It closes the tail of a small robot and carries the charging contacts, 3,000 a year. Datum: midway between the contacts, on the chassis tabs' rear face; x left, y outward, z up.

- Contacts: two pads 30 × 15 × 2 at x ±25, outer faces at y 12.5, each held by one M4 stud and nut. They must not turn, and a flat metal object must not bridge them.
- Behind: cable lugs and 10 mm² leads rising from the studs; 29 A. At x −66 to −78 a charge diode gives off 15 W, which its mount leads into the chassis; vents are to let out the air that it warms.
- Chassis tabs: M3 at x ±49.5, z 0.
- Main switch: snap-in, cut-out 13 × 19.8 at x 63, z 0, for a wall of 2 to 3 mm.
- An 8 mm socket, 12 mm outside, must reach the caster's pivot nut at x −60, z 24, with the upper shell off. The nut stands out to y 3.7 and its bolt to y 7.
- Opening in the shell: from z −13.5 up to 48, x ±73.5 at its foot; its sides lean out by 3°.
- Its mould must open straight.

Next to 29 A the plastic must insulate, stay stiff when warm and not feed a flame, so I mould it in PA6-GF30 of class V0.

The pads stand well out from the tabs while the switch wants a thin wall, so the section is stepped. A hollow plinth rises 8 mm in the middle and carries the pads. Flat wings 2.5 mm thick lie on the tabs at either side and take the screws and the switch. The channel behind the plinth runs out at top and bottom, which leaves the leads their way up.

A 1 mm high frame surrounds each pad with 0.15 mm of play, so a single stud is enough. Between the pads a rib stands 2 mm above their faces and keeps a flat object off at least one of them.

Two ribs stiffen the plinth's back. The 13 mm hole for the socket and three vent slots are in the right wing. All walls and openings face along y, so the mould needs no slide. The block is 146 wide and 48 high, 0.5 mm clear of the opening at its foot.

The part in CadQuery (millimetres):

```python
"""Contact block. It closes the tail. Here x points left as in the brief, but y points down and z outward; BLOCK_Z, BLOCK_Z0, BLOCK_Z1 and SWING_Z are heights above the table. The plinth's face is z = 0, 10.5 outside the tabs' rear face, and the switch lies back beside it; a frame round each pad keeps it from turning, and a rib keeps a flat thing from touching both."""

import cadquery as cq

WALL, DRAFT, ROOT_R = 2.5, 1.5, 0.7
BLOCK_HALF = 73
BLOCK_Z0 = 22
BLOCK_Z1 = 70
SWING_X = -60
SWING_Z = 59
BLOCK_Z, BLOCK_SCREW_X, BLOCK_SWITCH_X, PLINTH_HALF, PLINTH_H = 35, 49.5, 63, 44, 8
SWITCH_CUT_OUT = (13, 19.8)  # 15 x 21 rocker in a wall of 2 to 3
PAD_L, PAD_W, PAD_T, PAD_XS = 30, 15, 2, (-25, 25)
CLEAR = {3: 3.4, 4: 4.5}  # ISO 273, medium


def mirrored(half):
    """Corners of a whole outline from those of its right half."""
    return [*half, *[(-x, z) for x, z in reversed(half)]]


def profile(half):
    """A long bar along y with a symmetrical section in x and z."""
    return cq.Workplane("XZ", origin=(0, 100, 0)).polyline(mirrored(half)).close().extrude(200)


def rib(start, end, root_z, tip_z, root, angle=1):
    """A straight drafted rib along x or y."""
    (x0, y0), (x1, y1) = start, end
    return (
        cq.Workplane("XY", origin=((x0 + x1) / 2, (y0 + y1) / 2, root_z))
        .rect(x1 - x0 + root, y1 - y0 + root)
        .extrude(tip_z - root_z, taper=angle)
    )


def opening(length, width, radius=1, centres=((0, 0),)):
    """Rounded rectangles of one size round the centres."""
    return cq.Sketch().push(list(centres)).rect(length, width).reset().vertices().fillet(radius).reset()


foot = -PLINTH_H - WALL
pads = [(x, 0) for x in PAD_XS]

# The plinth and its wings
block = profile([(BLOCK_HALF + 1, foot), (BLOCK_HALF + 1, -PLINTH_H), (PLINTH_HALF + 0.3, -PLINTH_H), (PLINTH_HALF, 0)])
block = (
    block.edges("|Y")
    .edges(cq.selectors.BoxSelector((-PLINTH_HALF - 1, -1, -PLINTH_H - 1), (PLINTH_HALF + 1, 1, -PLINTH_H + 1)))
    .fillet(1)
)
block = block.edges("|Y").edges(">Z").fillet(2)
envelope = (
    cq.Workplane("XY", origin=(0, BLOCK_Z - (BLOCK_Z0 + BLOCK_Z1) / 2, foot))
    .placeSketch(opening(2 * BLOCK_HALF, BLOCK_Z1 - BLOCK_Z0, 2))
    .extrude(-foot, taper=DRAFT)
)
block = block.intersect(envelope)

# The room behind the plinth, in which the lugs and their wires rise
channel = profile([(PLINTH_HALF - WALL + 0.3, foot), (PLINTH_HALF - WALL, -WALL)])
block = block.cut(channel.edges("|Y").edges(">Z").fillet(ROOT_R))

# Frames round the pads
frames = cq.Workplane("XY").placeSketch(opening(PAD_L + 3, PAD_W + 3, 3.5, pads)).extrude(1)
frames = frames.cut(cq.Workplane("XY").placeSketch(opening(PAD_L + 0.3, PAD_W + 0.3, 2.1, pads)).extrude(1))
block = block.union(frames)

block = (
    block.union(rib((0, -28), (0, 9), -1, -9, 1.8))
    .union(rib((2 - PLINTH_HALF, 9), (PLINTH_HALF - 2, 9), -1, -7, 1.8))
    .union(rib((0, -9), (0, 9), -0.5, PAD_T + 2, 1.8))
)

# In the wings: the switch's snap-in cut-out, three vents, two screw holes, and the way for a socket to the pivot nut
wings = cq.Workplane("XY", origin=(0, 0, -PLINTH_H))
vents = [(x, 0) for x in (-BLOCK_SWITCH_X - 5, -BLOCK_SWITCH_X, 5 - BLOCK_SWITCH_X)]
block = block.cut(wings.placeSketch(opening(*SWITCH_CUT_OUT, 0.2, [(BLOCK_SWITCH_X, 0)])).extrude(-WALL))
block = block.cut(wings.placeSketch(opening(2.4, 16, 1, vents)).extrude(-WALL))
block = block.cut(wings.pushPoints([(-BLOCK_SCREW_X, 0), (BLOCK_SCREW_X, 0)]).circle(CLEAR[3] / 2).extrude(-WALL))
block = block.cut(
    cq.Workplane("XY", origin=(SWING_X, BLOCK_Z - SWING_Z, -PLINTH_H)).circle(13 / 2).extrude(-WALL)
)

# Screw holes of the pads
block = block.cut(cq.Workplane("XY", origin=(0, 0, foot)).pushPoints(pads).circle(CLEAR[4] / 2).extrude(20))

result = block
```
